On each side of a breaker cradle an extension rail slides forward 240 mm, and this part holds its latch and ends its travel. Take the track's front end and the rail's underside as datum. The rail is 30 mm high and runs 12.5 mm from the cradle's side plate; a bearer lies at height 0 and a guide bar at 30.6. An M10 indexing plunger comes through the side plate at 40 back and 8 up, and its 6 mm pin enters a 6.5 mm hole in the rail, at home and again after 240 mm of travel. At home, a 13 mm round screw head on the rail is centred 306.5 back and 15 up, standing 8 mm proud; after those 240 mm it has to meet this part and stop. Allow 500 N from a hard pull on one side. The side plate is 3 mm mild steel. 600 a year.

The space is a plain rectangular slot, so a length of bright flat bar fills it: S235, 12 x 30 mm, sawn to 60 mm and welded to the side plate. That leaves 0.5 mm to the moving rail and 0.6 mm under the guide bar without milling any face.

The length comes from the stop. The screw head's front edge is at 300 at home, so after 240 mm of travel it meets a face at 60. With the front end at 0, the block is 60 mm long and its sawn rear end is the stop. The round head meets it on a line 7.5 mm long, so a 500 N pull may leave a faint mark, which does no harm.

One hole is drilled and tapped M10 right through at 40 back and 8 up. It is set out from the sawn rear end, 19.9 to 20.1 mm away: the pin has only 0.25 mm of play either way in the rail's second hole, and a longer end could stop the rail before the pin drops in, while a shorter one could let the hole run past it. The 12 mm thickness gives the plunger 1.2 diameters of thread, which the 3 mm side plate alone couldn't.

The model, in OpenSCAD:

```openscad
// Guide block. Between a runner and the cradle's side, which lies on x = 0; it carries the latch.
// The runner is the extension rail: its underside is z = 38, and the track's front end is y = 40.

$fn = 96;

RUNNER_Z = [38, 68];
GUIDE_Y = [40, 338];
GUIDE_BLOCK = [12, 60];
RUNNER_LATCH = [80, 46];  // y, z
LATCH_D = 10;
eps = 0.01;

difference() {
    translate([-GUIDE_BLOCK[0], GUIDE_Y[0], RUNNER_Z[0]])
        cube([GUIDE_BLOCK[0], GUIDE_BLOCK[1], RUNNER_Z[1] - RUNNER_Z[0]]);

    translate([-GUIDE_BLOCK[0] - eps, RUNNER_LATCH[0], RUNNER_LATCH[1]])
        rotate([90, 0, 90])
            cylinder(d = LATCH_D, h = GUIDE_BLOCK[0] + 2 * eps);
}
```
